- Insulates a mains circuit board from the earthed steel channel it sits in.
- Datum: channel's left outer side, underside and module front (x, z, y).
- Channel: inner faces at x 0.91 and 113.09, floor at z 0.91; sides straight up to z 27.
- Board: underside at z 5, edges at x 4 and 110, y 17 to 208.5. Terminals at up to 400 V reach down to z 2.6. Behind y 190, between x 40 and 78.5, the only terminals are signal pins. The rule is 2.5 mm through air, or solid insulation.
- Standoffs, 5.4 across, at (9, 21.5), (105, 21.5), (59, 86.5), (105, 110), (9, 133), (79.2, 149.5), (12.5, 201.5), (101.5, 201.5).
- Keep clear: fan, x 38.5 to 78.5, back to y 31; a foot on the floor, x 49.5 to 73.5, from y 199.6; a key slot, x 44 to 48, from y 201.5; flanges inside both walls from y 202.6.
- Must not feed a fire; 20,000 a year.

The lowest terminals are 2.6 - 0.91 = 1.7 mm from earthed steel, short of the 2.5 mm rule, so solid insulation has to lie between them. Flame-retardant polycarbonate film, 0.43 mm thick, does this and takes up little of the gap.

It is cut on a steel-rule die, and both sides are folded up hot at a 1 mm radius. The flaps rise to z 22, well past the board's edges and still on the straight part of the walls.

The standoffs locate the film through 5.9 mm holes, so it needs no glue. At the front it is cut 1 mm clear of the fan on each side. At the rear one opening clears both the foot and the key slot, which is simpler to cut than two with a thin strip between them. Only signal pins stand above it; the nearest other terminals are 3 mm to its side, over film. The rear corners are cut away for the wall flanges.

The part in CadQuery (millimetres):

```python
"""Liner."""

import cadquery as cq


def about(middle, width):
    return middle - width / 2, middle + width / 2


WIDTH = 114
DEPTH = 211.5
MID = WIDTH / 2
T = 0.91  # 20 gauge steel, galvanised, bent at an inside radius of one thickness
CORNER_R = 0.6
KEY_X = (44, 48)
FACE_T = 1.52
WALL_T = 1.52
FAN_SIZE = 40
FAN_DEPTH = 28
FAN_X = 58.5
FAN_Y = FACE_T + WALL_T
FAN_CUT_Y = FAN_Y + FAN_DEPTH + 0.6
REAR_Y = DEPTH - T
REAR_FLANGE = 8
FOOT_X = (49.5, 73.5)
FOOT_L = 11
LINER_T, LINER_R, LINER_Z, LINER_Y, LINER_GAP = 0.43, 1, 22, (16, 209), 1
LINER_CORNER, LINER_FOOT_X = (4.5, REAR_Y - REAR_FLANGE - LINER_GAP), (KEY_X[0] - LINER_GAP, FOOT_X[1] + LINER_GAP)
LINER_FOOT_Y = REAR_Y - FOOT_L - LINER_GAP
STANDOFF_D = 5.4
EARTH_SCREW, CASE_SCREW = (105, 110), (9, 133)  # they tie the mains' earth and the output's noise capacitors to the base
BOARD_SCREWS = [(9, 21.5), (105, 21.5), (59, 86.5), CASE_SCREW, (79.2, 149.5)]
PLUG_AT = (MID, 201.5)
GUIDE_X = 44.5
PLUG_SCREWS = [(MID + i * GUIDE_X, PLUG_AT[1]) for i in (-1, 1)]
STANDOFFS = [*BOARD_SCREWS, EARTH_SCREW, *PLUG_SCREWS]


def cut_out(u, v):
    """A punched window or notch with round corners, right through the piece."""
    return (
        cq.Workplane("XY", origin=(sum(u) / 2, sum(v) / 2, 0))
        .box(u[1] - u[0], v[1] - v[0], 2 * DEPTH)
        .edges("|Z")
        .fillet(CORNER_R)
    )


def trough(inset, radius):
    """A block as long as the liner, inset from the sides and the bottom, with its lower long edges rounded."""
    return (
        cq.Workplane("XY", origin=(MID, LINER_Y[0], inset))
        .box(WIDTH - 2 * inset, LINER_Y[1] - LINER_Y[0], LINER_Z - inset, centered=(True, False, False))
        .faces("<Z")
        .edges("|Y")
        .fillet(radius)
    )


liner = trough(T, LINER_R + LINER_T).cut(trough(T + LINER_T, LINER_R))
liner = liner.cut(cut_out(about(FAN_X, FAN_SIZE + 2 * LINER_GAP), (0, FAN_CUT_Y)))
liner = liner.cut(cut_out(LINER_FOOT_X, (LINER_FOOT_Y, DEPTH)))
for x in (0, WIDTH):
    liner = liner.cut(cut_out(about(x, 2 * LINER_CORNER[0]), (LINER_CORNER[1], DEPTH)))
liner = liner.cut(
    cq.Workplane("XY").pushPoints(STANDOFFS).circle((STANDOFF_D + LINER_GAP / 2) / 2).extrude(LINER_Z)
)

result = liner
```
